Three of these slide in the rotor of an oil-lubricated vacuum pump and divide its chamber into cells. Rotation throws them outward against the wall.

- Rotor slot: 4 mm wide, 29.3 mm deep on its centre line, open at both ends. Its centre line passes 12 mm to one side of the rotor's axis, so one of its walls is 0.8 mm shallower.
- Chamber: honed cast iron, bore 80 mm, 60 mm between ground end faces.
- Measured along the slot from its floor, the chamber wall lies between 29.3 and 40.9 mm away as the rotor turns. The wall meets the slot at a changing slant.
- Rotor speed 2,850 rpm; rubbing speed at the wall 12 m/s.
- Up to 1.5 bar difference across the exposed part.
- Mineral oil at up to 85 °C, with some water vapour.
- The vane must slide freely when hot and be replaceable without fitting work.
- 4,500 a year, plus spares.

Rubbing at 12 m/s on honed iron decides the material. Phenolic laminate is light, holds its shape in hot oil and wears in place of the bore. I mill it from sheet, as the section is constant.

The vane is 28 mm high. Fully in, it keeps about 1 mm from the slot's floor; fully out, 16 mm is still guided. The outer edge is a full half round, so it bears on a clean line whichever way the wall slants.

Thickness is 3.9 mm in the 4 mm slot. With 12.3 mm exposed, 0.15 MPa gives 11.3 N·mm per mm of length on a section of 2.5 mm³ per mm: 4.5 MPa, which is low for laminate. Length is 59.8 mm. Hot, the laminate grows about 0.06 mm more than the iron, so 0.14 mm of the 0.2 mm end play remains.

The model, in build123d:

```python
"""Vane. X points outward along the slot, from the centre of the outer edge's rounding; Z runs along the length, from its middle."""

from build123d import *

LENGTH = 60
SLOT_W = 4
VANE_T, VANE_H, VANE_L = SLOT_W - 0.1, 28, LENGTH - 0.2  # the laminate grows 0.06 more than the iron when hot


def span(xs, ys, r=0, mode=Mode.ADD):
    """A rectangle by its limits."""
    with Locations((sum(xs) / 2, sum(ys) / 2)):
        size = xs[1] - xs[0], ys[1] - ys[0]
        RectangleRounded(*size, r, mode=mode) if r else Rectangle(*size, mode=mode)


with BuildPart() as part:
    with BuildSketch():
        span((VANE_T / 2 - VANE_H, 0), (-VANE_T / 2, VANE_T / 2))
        Circle(VANE_T / 2)
    extrude(amount=VANE_L / 2, both=True)

result = part.part
```
